- Wheel rim of a small robot car, pushed by hand on a gearmotor's shaft. Datum: wheel's middle plane, outward positive.
- Shaft: 5.4 round, flats 3.7 apart, tip at -9.75. The gearbox face is at -18.55.
- Screw heads on the gearbox reach -13.35, up to 25 mm from the axis.
- Tyre: rubber-like, 66 mm across and 25.6 wide. It has two beads, 49.1 mm inside, from 8.6 to 11.2 on each side, and must stay on without glue.
- Load at the tyre: 3.9 N upward, 2.4 N sideways, 0.094 N m of drive.
- Must come off again for swapping.
- Indoor use, low cost, 80,000 a year.

ABS is tough enough for a wheel that gets knocked, and cheap. The rim is one moulding, with two slides for the tyre's grooves.

Each groove has a seat 50.2 mm across, so the beads are stretched by about 2% and grip. Lips of 52 mm and ridges of 52.4 mm keep them from walking sideways.

The rim's edge is at -12.6, which passes the screw heads by 0.75 mm. The shaft reaches only 2.85 mm past that edge, so the hub runs inboard to -17.55, 1 mm short of the gearbox. That gives 7.8 mm of shaft in the socket. The flats drive, and four small ribs standing 0.1 mm into the shaft are crushed on fitting, so the wheel holds yet pulls off.

Beyond the socket the hub's bore starts 3.4 mm across. Its core pin has to come out between the two ribs on the flats, which are 3.5 mm apart, and passes each by 0.05 mm. A bore of 3.6 mm would drag 0.05 mm off each, half of what they stand into the shaft.

Five spokes near the outer face join the barrel to a cup, whose floor carries the hub. Ribs 1.1 mm thick behind them stiffen the wheel against the side load of 2.4 x 33 = 79 N mm. The mock wheel studs in the cup are decoration.

The model, in CadQuery:

```python
"""Rim."""

import math
import cadquery as cq

DRAFT = 1
SLOPE = math.tan(math.radians(DRAFT))
SHAFT_D, SHAFT_FLATS, SHAFT_OUT = 5.4, 3.7, 9
CASE_HALF = 9.4
SLIP = 0.1
LEAD_IN = 0.3
SNUG, CRUSH, CRUSH_RIB_R = 0.02, 0.1, 0.3  # the socket is snug, and its ribs stand 0.1 into the shaft
TRACK = 134.5
RIM_HALF, LIP_R, LIP_Z, SEAT_R, RIDGE_R, RIDGE_Z, BARREL_R = 12.6, 26, 11.2, 25.1, 26.2, (7.4, 8.6), 23.9
WEB_Z, RING_R, RING_TOP, STAR_TOP = 8.6, 21.4, 9.8, 10.8
SPOKES, STAR_VALLEY, SPOKE_TIP, DIMPLE_R, RIB_T, RIB_Z = 5, 10.6, 4.2, 16, 1.1, 1
CUP_R, CUP_FLOOR, RIM_WALL, CAP_R, CAP_TOP, STUD_R = 8.7, 4.8, 1.4, 4.4, 9.4, 6.2
WHEEL_HUB_R, SOCKET_DEPTH, HUB_BORE = 4.2, 7.8, 3.4  # the bore's core pin comes out between the socket's ribs
NOTCH_X = 48.5
GEARBOX_X = NOTCH_X - CASE_HALF
SHAFT_END = CASE_HALF + SHAFT_OUT
WHEEL_Z = TRACK / 2 - GEARBOX_X
HUB_END = SHAFT_END - WHEEL_Z - SOCKET_DEPTH


def polar(radius, angle):
    return radius * math.cos(angle), radius * math.sin(angle)


def turned(points):
    """The solid of an outline of (radius, z) about z."""
    return cq.Workplane("XZ").polyline(points).close().revolve(360, (0, 0, 0), (0, 1, 0))


def flatted(diameter, flats):
    r, y = diameter / 2, flats / 2
    x = math.sqrt(r**2 - y**2)
    return (
        cq.Workplane("XY")
        .moveTo(x, -y)
        .threePointArc((r, 0), (x, y))
        .lineTo(-x, y)
        .threePointArc((-r, 0), (-x, -y))
        .close()
    )


def shaft_socket(depth):
    """The hole for a TT shaft end, up from z = 0: the flats drive, and four crush ribs hold it on."""
    rib_x, rib_y = (size / 2 - CRUSH + CRUSH_RIB_R for size in (SHAFT_D, SHAFT_FLATS))
    mouth = flatted(SHAFT_D + 2 * LEAD_IN, SHAFT_FLATS + 2 * LEAD_IN).extrude(2 * LEAD_IN, taper=40)
    crush_ribs = (
        cq.Workplane("XY")
        .pushPoints([(rib_x, 0), (-rib_x, 0), (0, rib_y), (0, -rib_y)])
        .circle(CRUSH_RIB_R)
        .extrude(depth)
    )
    return flatted(SHAFT_D - SNUG, SHAFT_FLATS - SNUG).extrude(depth).cut(crush_ribs).union(mouth)


valley = math.pi / SPOKES
reach = BARREL_R + 0.5
star = [point for k in range(SPOKES) for point in (
    polar(reach, 2 * k * valley - SPOKE_TIP / 2 / reach), polar(reach, 2 * k * valley + SPOKE_TIP / 2 / reach), polar(STAR_VALLEY, (2 * k + 1) * valley))]
bead_seat = [(LIP_R - LEAD_IN, RIM_HALF), (LIP_R, RIM_HALF - LEAD_IN), (LIP_R, LIP_Z), (SEAT_R, LIP_Z), (SEAT_R, RIDGE_Z[1]),
             (RIDGE_R, RIDGE_Z[1]), (RIDGE_R, RIDGE_Z[0]), (SEAT_R, RIDGE_Z[0])]
waist = BARREL_R - (WEB_Z + RIM_HALF) * SLOPE

rib_length = reach - CUP_R - 0.5
rib_growth = 2 * (WEB_Z - RIB_Z) * SLOPE
rib = (
    cq.Workplane("XY", origin=((CUP_R + 0.5 + reach) / 2, 0, RIB_Z))
    .rect(rib_length, RIB_T)
    .workplane(offset=WEB_Z - RIB_Z)
    .rect(rib_length + rib_growth, RIB_T + rib_growth)
    .loft()
)

spokes = (
    cq.Workplane("XY", origin=(0, 0, WEB_Z))
    .polyline(star)
    .close()
    .extrude(STAR_TOP - WEB_Z)
    .edges("|Z")
    .filter(lambda e: math.hypot(e.Center().x, e.Center().y) < STAR_VALLEY + 1)
    .fillet(2)
)

rim = turned([*bead_seat, *[(r, -z) for r, z in reversed(bead_seat)], (BARREL_R + 0.7, -RIM_HALF), (BARREL_R, 0.7 - RIM_HALF), (waist, WEB_Z),
              (RING_R, WEB_Z), (RING_R + SLIP, RING_TOP), (waist, RING_TOP), (BARREL_R, RIM_HALF - LEAD_IN), (BARREL_R + LEAD_IN, RIM_HALF)])
rim = rim.union(spokes)
for k in range(SPOKES):
    rim = rim.union(rib.rotate((0, 0, 0), (0, 0, 1), k * 360 / SPOKES))
rim = rim.union(turned([(0, WEB_Z), (CUP_R + RIM_WALL, WEB_Z), (CUP_R + RIM_WALL - 0.5, CUP_FLOOR - RIM_WALL), (WHEEL_HUB_R + 1, CUP_FLOOR - RIM_WALL),
                        (WHEEL_HUB_R + LEAD_IN, CUP_FLOOR - RIM_WALL - 1), (WHEEL_HUB_R, HUB_END), (0, HUB_END)]))
rim = rim.cut(turned([(0, STAR_TOP), (CUP_R, STAR_TOP), (CUP_R - 1, CUP_FLOOR), (CAP_R, CUP_FLOOR), (CAP_R - SLIP, CAP_TOP - 0.5), (CAP_R - 0.6, CAP_TOP), (0, CAP_TOP)]))

# mock wheel studs
studs = (
    cq.Workplane("XY", origin=(0, 0, CUP_FLOOR))
    .polarArray(STUD_R, 180 / SPOKES, 360, SPOKES)
    .eachpoint(cq.Solid.makeCone(0.8, 0.6, 1.4), True)
)
dimples = (
    cq.Workplane("XY", origin=(0, 0, STAR_TOP - 0.4))
    .polarArray(DIMPLE_R, 0, 360, SPOKES)
    .eachpoint(cq.Solid.makeCone(0.6, 1, 0.4), True)
)
rim = rim.union(studs).cut(dimples)

rim = rim.cut(shaft_socket(SOCKET_DEPTH).translate((0, 0, HUB_END)))
depth = CAP_TOP - RIM_WALL - HUB_END - SOCKET_DEPTH
bore_z = HUB_END + SOCKET_DEPTH
rim = rim.cut(turned([(0, bore_z), (HUB_BORE / 2, bore_z), (HUB_BORE / 2 - depth * SLOPE / 1.5, bore_z + depth), (0, bore_z + depth)]))

result = rim
```
